Design the support for the line terminal on top of a 15 kV fuse cutout. A separate copper strap takes the current; this part takes the force.

- Datum: the axis of an M10 carriage bolt and the top of the sheet hood that the part is bolted down on.
- The terminal clamp's own M10 carriage bolt lies level, 56 mm above the datum face, and points backward.
- The copper strap, 30 mm wide, stands upright with its front face 32.5 mm behind the datum bolt. The clamp presses it against this part.
- Both bolts have square necks up to 10.6 mm and heads 24 mm across. Their nuts are tightened without holding the heads.
- A porcelain end, 71 mm across with its edge rounded to 9 mm and a notch 32 mm wide at the front, has its axis 61 mm behind the bolt and its top 5 mm above the datum face.
- The conductor may pull backward with 200 N at the clamp bolt.
- Outdoors, -40 to +40 °C; 30,000 a year.

Since the strap carries the current, this can be plain steel: an angle of 40 x 5 mm S355 strip, punched and bent in a progressive die, then hot-dip galvanised.

The conductor's pull acts 53.5 mm above the middle of the flat leg, which makes 10.7 N m. Even if all of it reached the section beside the bolt hole, where 29 x 5 mm is left, the stress would be 10,700 / 121 = 89 MPa. The steel yields at 355.

Both holes are 11 mm square, so the bolts' necks cannot turn while the nuts are tightened.

The inside bend radius is 12 mm. It stretches the outer skin by 2.5 / 14.5, or 17%, where a 5 mm radius would stretch it by 33%. The wide bend also passes the porcelain's edge with about 5 mm to spare, and the flat it leaves still seats the whole bolt head. The upper corners are rounded to 8 mm.

The part in FreeCAD (millimetres):

```python
"""Upper bracket. Origin on the datum bolt's axis, 10 mm below the top of the hood; x points forward, z up."""

import math

import FreeCAD as App
import Part
from FreeCAD import Vector

PAD_T = 10
SQUARE_HOLE = 11
BAR_T = 5
UPPER_BRACKET_W, UPPER_BRACKET_R, BRACKET_END_R = 40, 12, 8
STRIP_T = 1.5
HOOD_T = 2
TERMINAL_X = -30
TERMINAL_Z = 66
HOOD_Z = PAD_T / 2 + 2 * STRIP_T + HOOD_T


def xz(point, y=0):
    return Vector(point[0], y, point[1])


UPPER_BRACKET = [(40, HOOD_Z + BAR_T / 2), (TERMINAL_X, HOOD_Z + BAR_T / 2), (TERMINAL_X, TERMINAL_Z + 16)]
UPPER_CLAMP = App.Placement(Vector(TERMINAL_X, 0, TERMINAL_Z), App.Rotation(Vector(0, 1, 0), -90))


def bent(path, t, r, width, end_r=0):
    """A strip along a middle line, with inside radius r and, if wanted, round corners at its far end."""
    # The line runs level towards -x, then turns straight up
    (start_x, bar_z), (bar_x, _), (_, top_z) = path
    cx, cz = bar_x + t / 2 + r, bar_z + t / 2 + r  # centre of the bend

    def bend(radius):
        d = radius * math.sqrt(0.5)
        points = [(cx, cz - radius), (cx - d, cz - d), (cx - radius, cz)]
        return [xz(p, -width / 2) for p in points]

    outside, inside = bend(r + t), bend(r)
    start_low, start_high = [xz((start_x, z), -width / 2) for z in (bar_z - t / 2, bar_z + t / 2)]
    end_out, end_in = [xz((x, top_z), -width / 2) for x in (bar_x - t / 2, bar_x + t / 2)]
    profile = Part.Wire([
        Part.LineSegment(start_low, outside[0]).toShape(),
        Part.Arc(*outside).toShape(),
        Part.LineSegment(outside[2], end_out).toShape(),
        Part.LineSegment(end_out, end_in).toShape(),
        Part.LineSegment(end_in, inside[2]).toShape(),
        Part.Arc(*reversed(inside)).toShape(),
        Part.LineSegment(inside[0], start_high).toShape(),
        Part.LineSegment(start_high, start_low).toShape(),
    ])
    strip = Part.Face(profile).extrude(Vector(0, width, 0))
    if end_r:
        corners = [e for e in strip.Edges
                   if abs(e.CenterOfMass.z - top_z) < 0.01 and abs(abs(e.CenterOfMass.y) - width / 2) < 0.01]
        strip = strip.makeFillet(end_r, corners)
    return strip


def punched(strip, *bolts):
    """A bent strip with a square hole at each carriage bolt."""
    hole = Part.makeBox(SQUARE_HOLE, SQUARE_HOLE, 2 * BAR_T, Vector(-SQUARE_HOLE / 2, -SQUARE_HOLE / 2, -BAR_T))
    for bolt in bolts:
        strip = strip.cut(hole.transformed(bolt.toMatrix()))
    return strip


result = punched(
    bent(UPPER_BRACKET, BAR_T, UPPER_BRACKET_R, UPPER_BRACKET_W, BRACKET_END_R),
    App.Placement(Vector(0, 0, HOOD_Z + BAR_T / 2), App.Rotation()),
    UPPER_CLAMP,
)
Part.show(result)
```
